- The strut of a drone's folding leg.
- All distances run from the hinge axis down the leg.
- Upper sleeve: 16.1 mm bore, its floor at 9 mm. An M2.5 screw crosses at 24 mm, in the folding direction.
- Lock: a stepped button crosses at 16 mm, parallel to the hinge. Its 6.5 mm body must slide in one wall and its 3 mm tail in the other.
- Lower socket: 16.1 mm bore, its floor at 168 mm. An M2.5 bolt crosses at 161 mm, parallel to the upper screw.
- Loads, not together: 4.5 N m in the folding plane; 4.3 N m across it with 1.2 N m of twist and 1.6 N m in the folding plane.
- As light as the loads allow. Outdoors.
- 4,000 a year.

The sockets call for a 16 mm tube, 159 mm long. What remains open is the wall, the alloy and the fits.

I take 7075-T6 with a 0.5 mm wall, about 11 g. The lock's holes weaken it most, because they lie at the outer fibres when the load comes across the folding plane. With them cut out, 437 mm⁴ is left. Even if the tube alone took the 4.3 N m there, the stress would be 4,330 x 8.0 / 437 = 79 MPa. The 1.6 N m that comes with it adds 1,600 x 3.3 / 718 = 7 MPa at the edge of the larger hole, which makes 86 MPa. Stress rises at the hole's edge, and the strong alloy leaves room for that.

The button's holes are 6.6 mm in the near wall and 3.1 mm in the far one. That gives 0.1 mm of play, so the tube itself guides the button. The screw holes are 2.7 mm.

The tube is sawn, then all holes are drilled in one jig. This keeps the lock parallel to the hinge and the foot from sitting twisted on the leg. Black anodising follows.

The model, in CadQuery:

```python
"""Leg tube. Its near wall guides the lock button's body, and its far wall the tail.
z runs down the tube from its upper end, which lies 9 mm from the hinge axis; x is the folding direction, and y is parallel to the hinge.
TUBE_START, CROSS_X and LOCK_R run from the hinge axis. SOCKET_FLOOR and SOCKET_BOLT run up from the axis of the skid at the foot, 190 mm down the leg."""

import cadquery as cq

CLEAR = 2.7
TUBE_D, TUBE_WALL = 16, 0.5
LEG_TUBE_LENGTH = 159
TUBE_START = 9
CROSS_X = 24
LOCK_R = 16
BUTTON_D = 6.5
BUTTON_TAIL_D = 3
BUTTON_PLAY = 0.1
SOCKET_FLOOR = 22
SOCKET_BOLT = 29


def tube(d, wall, length, cross_holes=()):
    stock = cq.Workplane("XY").circle(d / 2).circle(d / 2 - wall).extrude(length)
    for z in cross_holes:
        stock = stock.cut(cq.Workplane("YZ").center(0, z).circle(CLEAR / 2).extrude(d, both=True))
    return stock


SLEEVE_PIN, LOCK_PIN, SOCKET_PIN = CROSS_X - TUBE_START, LOCK_R - TUBE_START, LEG_TUBE_LENGTH - (SOCKET_BOLT - SOCKET_FLOOR)

lock = cq.Workplane("XZ", origin=(0, 0, LOCK_PIN))

leg = (
    tube(TUBE_D, TUBE_WALL, LEG_TUBE_LENGTH, [SLEEVE_PIN, SOCKET_PIN])
    .cut(lock.circle((BUTTON_TAIL_D + BUTTON_PLAY) / 2).extrude(TUBE_D, both=True))
    .cut(lock.circle((BUTTON_D + BUTTON_PLAY) / 2).extrude(-TUBE_D))
)

result = leg
```
